A field robot's frame has two side rails of 50 x 50 x 2 mm stainless tube, and each rail end needs a piece that joins it to a cross beam 50 mm high, through the flat 3 mm leg plate on the beam's face. Measured from the middle between two M8 bolts, the bolts stand 42 mm to either side at the beam's mid-height, their 16 mm washers bear on this piece, and the rail's axis lies 1 mm toward the robot's middle. When the robot stands on two diagonal wheels the joint sees up to 165 N m of bending in the vertical plane and 470 N of shear, outdoors in mud and spray; 20 are needed a year.

The joint must turn a welded tube end into a bolted face. A flat plate does this, laser-cut from the same stainless steel as the rail, so that it welds and pickles with it.

It is 112 x 50 mm: as tall as the rail, and 14 mm beyond each bolt axis. The 9 mm holes leave the M8 bolts some play for a welded frame.

Bending sets the thickness. The bolts sit 25 mm above the lower edge, so 165 N m pulls them with 6.6 kN, or 3.3 kN each. The farther bolt is 18 mm from the rail's wall. Across a section 50 wide and 8 thick that gives 3300 x 18 / 533 = 111 MPa. At 5 mm it would be 285 MPa, beyond the yield of this steel. The washers clear the rail by 8 and 10 mm, which leaves room for the weld.

The model, in CadQuery:

```python
"""Rail flange."""

import cadquery as cq

BEAM_H = 50
RAIL_FLANGE_T = 8
BOLT_X = (254, 338, 396)

pitch = BOLT_X[1] - BOLT_X[0]

result = (
    cq.Workplane("XY")
    .box(pitch + 28, BEAM_H, RAIL_FLANGE_T, centered=(True, True, False))
    .edges("|Z")
    .fillet(4)
    .faces(">Z")
    .workplane(origin=(0, 0, RAIL_FLANGE_T))
    .pushPoints([(-pitch / 2, 0), (pitch / 2, 0)])
    .hole(9)
)
```
